This shaft takes 9.6 N m at 1500 rpm, and 19.2 N m at the motor's peak, from a motor coupling and drives a 24-tooth bronze wheel, right-hand, module 3, 20° pressure angle and 30 mm wide, whose axis crosses 56 mm away. Counting from the wheel's centre along the shaft: taper roller bearings 25 x 47 x 15 mm seat at 32 mm on both sides; 25 mm lip seals run at 49 to 56 mm on the motor side and 57 to 64 mm on the other; the coupling hub, 20 mm bore with a 6 mm key, occupies 58 to 75 mm. On the far side a hand crank needs 40 mm of 20 mm keyed shaft, beyond 70 mm. It goes into its housing through a 47 mm bore. Thrust reaches 2.3 kN either way, and 4.6 kN at the motor's peak, in grease. The shop cannot grind threads. 300 per year.

A hard, smooth steel thread spares the softer bronze wheel. C45 can be induction hardened on the thread and seal tracks alone, so it suits. The shaft is turned between jaws and centre; without a thread grinder, the flanks are polished after hardening.

A 72 mm wheel at 56 mm leaves a 40 mm pitch diameter. The tips are then 46 mm, which just passes the 47 mm bore. With one start the lead angle is atan(9.42 / (π x 40)) = 4.3°, low enough for the pair to hold at rest in grease.

The thread ends in cones down to 31 mm shoulders, which locate the bearings at 32 mm. The seats are 25.015 mm and run on under the seals, so one ground diameter serves both.

The coupling end is a light slide fit, so its hub goes on without force. The crank end runs to 116 mm, with a 32 mm keyway and an M6 end hole. At the keyway's depth, 9.6 N m gives about 11 MPa, and the peak of 19.2 N m about 22 MPa.

The model, in CadQuery:

```python
"""Worm."""

import math
import cadquery as cq

HUB_SLIP = 0.03
TIGHT, SNUG = 0.015, 0.01  # on the diameter of a seat: m5 under the taper roller bearings, k5 or k6 elsewhere
DRILL_POINT = 140
CENTRE_D, CENTRE_DEPTH = 4, 2 * math.sqrt(3)  # 60 degree centre hole
MODULE = 3
PRESSURE_ANGLE = 20
WORM_LEAD = math.pi * MODULE
WORM_D = 40
WORM_TIP, WORM_ROOT, WORM_PLAY = WORM_D + 2 * MODULE, WORM_D - 2.4 * MODULE, 0.3
WORM_TURN = 158  # degrees about +z from the wheel's side round to the keyways, which lie on +x
BARREL_END = 57.5
TAPER_BORE = 25
SHIM_T = 0.5
KEY_W, KEY_DEPTH, LONG_KEY, SHORT_KEY = 6, 3.5, 32, 14  # DIN 6885 A
WORM_HALF, WORM_SHOULDER, WORM_SHOULDER_D = 22, 32, 31
WORM_END_D, FREE_STEP, FREE_END, FREE_KEY = 20, 70, 116, 95  # 20 k6 shaft end with a DIN 6885 key
END_HOLE, END_HOLE_DEPTH = 6, 18
CAP_X = BARREL_END + SHIM_T
COUPLING_HUB = 17
COARSE = {2.5: 0.45, 3: 0.5, 4: 0.7, 5: 0.8, 6: 1, 8: 1.25}


def section(*corners):
    """Half the section of a round piece, from corners (radius, z); a third number is a chamfer, or a radius if it is negative."""
    points = [corner[:2] for corner in corners]
    half = cq.Sketch().polygon(points + points[:1])
    for r, z, size in (corner for corner in corners if len(corner) > 2):
        half.reset().vertices(cq.selectors.NearestToPointSelector((r, z, 0)))
        half = half.chamfer(size) if size > 0 else half.fillet(-size)
    return cq.Workplane("XZ").placeSketch(half.reset())


def tapped_hole(d, depth):
    """A blind coarse thread from z = 0 downward, with the point of its drill."""
    core = (d - COARSE[d]) / 2
    return section(
        (0, 0), (d / 2, 0), (d / 2, 2 * COARSE[d] - depth), (core, 2 * COARSE[d] - depth),
        (core, -depth), (0, -depth - core / math.tan(math.radians(DRILL_POINT / 2))),
    ).revolve(360, (0, 0, 0), (0, 1, 0))


def thread_groove(root, crest, root_width, flank, lead, z, turns):
    """The turns of a right-hand groove from the radius root out past the radius crest; the first starts at height z on +x."""
    past = crest + math.copysign(0.4, crest - root)
    wide = root_width / 2 + abs(past - root) * math.tan(math.radians(flank))
    turn = section((root, -root_width / 2), (past, -wide), (past, wide), (root, root_width / 2)).sweep(
        cq.Wire.makeHelix(lead, lead, crest), isFrenet=True
    )
    return cq.Workplane().newObject([turn.val().moved(cq.Location((0, 0, z + k * lead))) for k in range(turns)])


def groove_root(lead, depth, flank, play):
    """The width of a thread's groove at a depth below its pitch line."""
    return lead / 2 - 2 * depth * math.tan(math.radians(flank)) + play


WORM_GROOVE = groove_root(WORM_LEAD, (WORM_D - WORM_ROOT) / 2, PRESSURE_ANGLE, WORM_PLAY)
WORM_PHASE = WORM_LEAD * WORM_TURN / 360  # a groove faces the wheel


def keyway(d, z, length):
    """A closed DIN 6885 keyway on +x of a shaft."""
    return cq.Workplane("YZ", origin=(d / 2 - KEY_DEPTH, 0, z)).slot2D(length, KEY_W, 90).extrude(KEY_W)


def worm_side(side, step, end, end_d):
    """From a shaft end in to the thread: keyed end, journal for seal and bearing, shoulder."""
    return [(end_d / 2, side * end, 1), (end_d / 2, side * step), ((TAPER_BORE + TIGHT) / 2, side * step, 1.2), ((TAPER_BORE + TIGHT) / 2, side * WORM_SHOULDER),
            (WORM_SHOULDER_D / 2, side * WORM_SHOULDER, 0.3), (WORM_SHOULDER_D / 2, side * WORM_HALF, -1), (WORM_TIP / 2, side * (WORM_HALF - 4))]


DRIVEN_END, DRIVEN_KEY = CAP_X + COUPLING_HUB, CAP_X + COUPLING_HUB / 2
WORM_FREE_SIDE, WORM_DRIVEN_SIDE = worm_side(1, FREE_STEP, FREE_END, WORM_END_D + SNUG), worm_side(-1, CAP_X, DRIVEN_END, WORM_END_D - HUB_SLIP)

worm = (
    section((0, CENTRE_DEPTH - DRIVEN_END), (CENTRE_D / 2, -DRIVEN_END), *WORM_DRIVEN_SIDE, *WORM_FREE_SIDE[::-1], (0, FREE_END))
    .revolve(360, (0, 0, 0), (0, 1, 0))
    .cut(thread_groove(WORM_ROOT / 2, WORM_TIP / 2, WORM_GROOVE, PRESSURE_ANGLE, WORM_LEAD, WORM_PHASE - 4 * WORM_LEAD, 7))
    .cut(keyway(WORM_END_D, FREE_KEY, LONG_KEY))
    .cut(keyway(WORM_END_D, -DRIVEN_KEY, SHORT_KEY))
    .cut(tapped_hole(END_HOLE, END_HOLE_DEPTH).translate((0, 0, FREE_END)))
)

result = worm
```
